- Job: the first reduction after a small motor. The same gear serves two wheel drives and two brush drives in a floor-cleaning robot.
- Input: an acetal pinion of module 0.5 with 12 teeth, shifted out by 0.3 module, at 15.0 mm centres.
- Output: it drives an acetal wheel of module 0.6 with 52 teeth, shifted in by 0.3 module, at 19.2 mm centres.
- It turns on a fixed steel pin of 2 mm.
- Along the pin in the wheel drives, from the end stop at 0: free length 10.0 mm, motor pinion from 0 to 4.5 mm, driven wheel from 4.9 to 9.4 mm.
- The same in the brush drives, where the end stop is the lid's 0.4 mm dust lip, which lies over the tips of the wheel's teeth: free length 9.8 mm, motor pinion from -0.2 to 4.3 mm, driven wheel from 4.6 to 9.1 mm.
- Ratio of the input stage: 4 to 1.
- Worst load: motor stalled at 16 mN m. Speed up to 2,250 rpm.
- Closed case, lightly greased, some fine dust.
- 120,000 a year.

Both meshes run on acetal, so I choose PA6: unlike plastics wear less on each other. At 120,000 a year, wheel and pinion are moulded as one piece, which also keeps them concentric.

- The wheel has 48 teeth of module 0.5 and is 4 mm wide. The pinion has 12 teeth of module 0.6 and is 5.5 mm long, so it covers the driven wheel's full 4.5 mm. The length of 9.5 mm leaves 0.5 mm of end play in the wheel drives and 0.3 mm in the brush drives.
- At stall the pinion carries 4 × 16 = 64 mN m, or 64 / 3.6 = 18 N at its teeth. That is roughly 19 MPa at the root, which PA6 bears for short stalls.
- The pinion's teeth are shifted out by 0.3 module, which thickens the roots that 12 teeth would otherwise have undercut.
- A 2 mm web between rim and hub keeps the section even, so the wheel shrinks round.
- The bore has 0.15 mm of play on the pin and flares at the pinion's end.

The part in build123d (millimetres):

```python
"""First gear."""

import math
from build123d import *

DRAFT = 0.6
LAND = 2.6
STAGE_1 = (0.5, 12, 48)
STAGE_2 = (0.6, 12, 52)
SHIFT, BACKLASH = 0.3, 0.16  # in modules
GEAR_1_W = 4
GEAR_1_L = 9.5
PIN_1 = 2


def polar(r, angle, about=(0, 0)):
    return about[0] + r * math.cos(math.radians(angle)), about[1] + r * math.sin(math.radians(angle))


CUT = Mode.SUBTRACT


def upward(face):
    return face if face.normal_at().Z > 0 else -face


def outline(points, radius=0.0):
    """A polygon with rounded corners; a third number in a point is that corner's own radius."""
    corners = []
    for k, point in enumerate(points):
        here, r = Vector(*point[:2]), point[2] if len(point) > 2 else radius
        back, on = ((Vector(*points[(k + n) % len(points)][:2]) - here).normalized() for n in (-1, 1))
        half = math.radians(back.get_angle(on)) / 2
        reach = r / math.tan(half)
        corners.append((here + back * reach, here + (back + on).normalized() * (r / math.sin(half) - r), here + on * reach))
    edges = []
    for (a, b, c), following in zip(corners, corners[1:] + corners[:1]):
        if (a - c).length > 1e-6:
            edges.append(Edge.make_three_point_arc(a, b, c))
        if (following[0] - c).length > 1e-6:
            edges.append(Edge.make_line(c, following[0]))
    return upward(Face(Wire(edges)))


def tapered(face, z0, z1, draft=DRAFT, on=Plane.XY):
    """The sketch raised from z0 to z1 of a plane, narrowing toward z1 by its draft."""
    with BuildPart() as block:
        extrude(face, abs(z1 - z0), dir=(0, 0, 1), taper=draft, clean=False)
    solid = block.part.solid()
    return on.offset(z0).location * (solid if z1 > z0 else solid.mirror(Plane.XY))


def pad(faces, z0, z1, draft=DRAFT, on=Plane.XY, mode=Mode.ADD):
    add([tapered(f, z0, z1, draft, on) for f in (faces if isinstance(faces, list) else [faces])], mode=mode)


def peg(at, d, z0, z1, draft=DRAFT, on=Plane.XY):
    plane, high = Plane(on.from_local_coords((*at[:2], z0)), on.x_dir, on.z_dir * math.copysign(1, z1 - z0)), abs(z1 - z0)
    return Solid.make_cone(d / 2, d / 2 - high * math.tan(math.radians(draft)), high, plane) if draft else Solid.make_cylinder(d / 2, high, plane)


def holes(places, d, z0, z1, draft=0.0, on=Plane.XY):
    add([peg(at, d, z0, z1, draft, on) for at in places], mode=CUT)


def turned(profile, at=(0, 0), on=Plane.XY):
    """The profile (r, z, corner radius) revolved about an upright axis of a plane; its seam lies at +y."""
    with BuildPart() as ring:
        revolve(Plane.YZ * outline(profile), Axis.Z)
    return on.location * Pos(*at) * ring.part.solid()


def gear_outline(stage, wheel):
    """Involute teeth of 20 degrees, one of them along +x. Pinions are shifted out and wheels in."""
    module, teeth, shift = stage[0], stage[1 + wheel], -SHIFT if wheel else SHIFT
    pitch, angle = module * teeth / 2, math.radians(20)
    base, tip, root = pitch * math.cos(angle), pitch + module * (0.9 + shift), pitch - module * (1.2 - shift)
    start = max(base, root)

    def half(r):
        roll = math.acos(min(base / r, 1))
        return math.degrees((math.pi / 2 + 2 * shift * math.tan(angle) - BACKLASH / 2) / teeth + math.tan(angle) - angle - math.tan(roll) + roll)
    edges = []
    for k in range(teeth):
        a, radii = 360 * k / teeth, (start, (start + tip) / 2, tip)
        edges += [Edge.make_three_point_arc(*(polar(r, a + s * half(r)) for r in radii)) for s in (1, -1)]
        edges.append(Edge.make_line(polar(tip, a - half(tip)), polar(tip, a + half(tip))))
        edges.append(Edge.make_line(polar(root, a + half(root)), polar(root, a + 360 / teeth - half(root))))
        if root < start:
            edges += [Edge.make_line(polar(root, a + s * half(root)), polar(start, a + s * half(root))) for s in (1, -1)]
    return upward(Face(Wire(edges)))


def toothed_wheel(stage, low, wide, hub_r, both_sides=True):
    """A rim of teeth on a thinner web."""
    rim = stage[0] * (stage[2] / 2 - 3.6)
    pad(gear_outline(stage, 1), low, low + wide, 0)
    deep = (wide - 2) / 2
    for z, way in ((low, 1), (low + wide, -1))[:1 + both_sides]:
        add(turned([(hub_r, z), (rim, z), (rim - 0.15, z + way * deep), (hub_r + 0.15, z + way * deep)]), mode=CUT)


big = STAGE_1
small = STAGE_2
wide = GEAR_1_W
long = GEAR_1_L
pin = PIN_1

with BuildPart() as gear:
    toothed_wheel(big, 0, wide, small[0] * (small[1] / 2 + 1.5))
    pad(gear_outline(small, 0), wide, long, 0)
    holes([(0, 0)], pin + 0.15, 0, long)
    holes([(0, 0)], pin + 0.15, long - LAND, long, -1)

result = gear.part
```
